Catches dew and leaks under an insulated water tank, above mains equipment.

- Datum: the tank's axis, on top of the sheet-steel deck that the tray lies on; +y is rearward.
- Four M4 screws at x = ±75, y = ±75 hold the tank to the deck through the tray, on spacers 12 mm across.
- Two pipes pass down through 22 mm deck holes at (-23.5, -74.6) and (57.7, -52.9). Bare they measure 8 mm, with their insulation up to 21.5 mm. Water mustn't follow them down.
- A drain nipple with 8 mm bore and 18 mm flange is glued underneath at (-92, 56), where the deck has another 22 mm hole.
- Room: x = ±108.8, y = -120 to +118.8. The tank's underside is 11.5 mm above the deck. Foam 10 mm thick and 196 mm across is glued below it, with 30 mm holes round the pipes.
- Liquid: water and glycol, -10 to +80 °C in a leak.
- Load: about 100 N from the filled tank.
- Quantity: 1,500 a year.

A wide, shallow, watertight tray at 1,500 a year suits thermoforming: one simple tool and no seams. ABS forms well and stands water, glycol and a passing 80 °C leak. The sheet is 1.5 mm.

The rim measures 214 × 236 mm and is 10 mm high, which nearly fills the room and stays under the tank. Walls slope 10° so the tray leaves its tool, and the corners have a 45 mm radius.

Round each pipe the floor rises as a collar 9 mm high, closed by a cap with a 10 mm hole for the bare 8 mm pipe. Liquid on the open floor then has to reach the drain before it can reach a pipe hole. The caps lie 1 mm below the rim, so that the cut that trims the rim clears them.

Open collars, 22 mm wide to pass the insulation, wouldn't stop water that comes down the pipes themselves: a leak where a pipe leaves the tank, or dew from the tank's underside, would run through toward the mains equipment. The foam also rests on the tray's floor (11.5 - 10 - 1.5 = 0 mm) and dams the ring round each collar, which can fill and would spill inward. So the caps are sealed to the pipes. Once the tank is down, neutral-cure silicone sealant is pressed in from below, through the deck's holes: it fills the 1 mm round each pipe and forms a bead 3 mm thick under the cap. Water in the ring then stands against a closed cap until it seeps out under the foam.

The caps' undersides lie 4 mm below the tank. The designer of the pipes' insulation is asked to start it 7 mm below the tank, close against the sealant.

The drain hole, the two pipe holes and four 4.5 mm screw holes are drilled afterwards. The floor is flat, so a film of water stays until it dries. The tank's screws clamp through the plastic; closed by their spacers alone, those holes might weep. Above mains equipment that won't do, so both ends of each spacer, and each screw's head, are bedded in the same silicone sealant.

CAD program (CadQuery, mm):

```python
"""Drip tray. Lies under the whole wet side, with a capped collar round each leg of the evaporator"""

from math import atan2, cos, degrees, hypot, radians, sin, tan
import cadquery as cq

CLEAR4 = 4.5
TRAY_SIZE, TRAY_R, TRAY_H, TRAY_T, TRAY_DRAFT, TRAY_DRAIN, NIPPLE_BORE = (214, 236), 45, 10, 1.5, 10, (-92, 56), 8
EAR_R = 106
EVAPORATOR = dict(r=66, reach=42, start=285)
BUSH_HOLE = 22
PIPE_HOLE, CAP_DROP = 10, 1  # the caps lie below the cut that trims the rim


def polar(r, angle):
    return (r * cos(radians(angle)), r * sin(radians(angle)))


EARS = [polar(EAR_R, a) for a in range(45, 360, 90)]


def holes(d, places, t=3):
    return cq.Workplane("XY").pushPoints(places).circle(d / 2).extrude(t)


def legs(r, reach, start):
    """Where the evaporator's two ends pass down through the tray."""
    spread = degrees(atan2(reach, r))
    return [polar(hypot(r, reach), start + turn) for turn in (-spread, spread)]


def tray_form(inset, top=TRAY_H):
    """The drip tray as a solid, less inset all round."""
    slope = tan(radians(TRAY_DRAFT))
    grow, collar = (top - TRAY_H) * slope - inset, BUSH_HOLE / 2 + inset + TRAY_H * slope
    width, length = [size + 2 * grow for size in TRAY_SIZE]
    outline = cq.Sketch().rect(width, length).vertices().fillet(TRAY_R + grow)
    cap = top - CAP_DROP - TRAY_T + inset
    cone = cq.Solid.makeCone(collar, collar - cap * slope, cap)
    cone = cq.Workplane(obj=cone).faces(">Z").edges().fillet(TRAY_T + inset).val()
    collars = cq.Workplane("XY").pushPoints(COIL_LEGS).eachpoint(lambda loc: cone.moved(loc))
    return (
        cq.Workplane("XY", origin=(0, 0, top))
        .placeSketch(outline)
        .extrude(inset - top, taper=TRAY_DRAFT)
        .cut(collars)
        .faces("<Z")
        .edges()
        .fillet(2 * TRAY_T - inset)
    )


COIL_LEGS = legs(**EVAPORATOR)

result = (
    tray_form(0)
    .cut(tray_form(TRAY_T))
    .cut(holes(CLEAR4, EARS))  # the spacers on these are bedded in sealant
    .cut(holes(PIPE_HOLE, COIL_LEGS, TRAY_H))  # sealed to the bare pipes from below
    .cut(holes(NIPPLE_BORE, [TRAY_DRAIN]))
)
```
